Two polyurethane buffers end the swing of a robot's arm. Each is 50 mm across, on a steel plate with a central M10 stud 13 mm long, and screws into a tapped hole in a flat face of a welded block. The welding scatters, so the air between buffer and arm at the end of the working swing has to be set at assembly, to between 1.5 and 3 mm. Design the packing for this. The fitter may use none, one or two under each buffer; allow 720 a year. At the drive's peak torque the arm presses along the buffer's axis with up to 10.8 kN. At least 9 mm of stud must stay in the thread. The place is damp with release agent.

The wanted air has a band of 1.5 mm, so packing in steps of about that size can bring a link into it over some 4.5 mm of weld scatter. Sheet of 1.52 mm is that step as it comes from the stack, with no grinding. Two under one buffer leave 13 - 3 = 10 mm of stud in the thread.

The ring is 50 mm across, like the buffer's plate, so the plate is backed to its rim. The 11 mm hole passes the M10 stud. The arm's push spreads over 1,870 mm², which is 6 MPa, so ordinary cold-rolled steel is ample.

It is laser-cut and tumbled, because a burr would add to the thickness, then zinc plated against the damp.

CAD program (FreeCAD, mm):

```python
"""Buffer shim."""

import FreeCAD as App
import Part
from FreeCAD import Vector

CLEAR = {4: 4.5, 5: 5.5, 6: 6.6, 8: 9, 10: 11, 12: 13.5, 14: 15.5}
THIN = 1.52
ARM_BUFFER = (50, 30, 13)


def rod(d, z0, z1):
    return Part.makeCylinder(d / 2, abs(z1 - z0), Vector(0, 0, min(z0, z1)))


part = rod(ARM_BUFFER[0], 0, THIN)
part = part.cut(rod(CLEAR[10], 0, THIN))

result = part
Part.show(result)
```
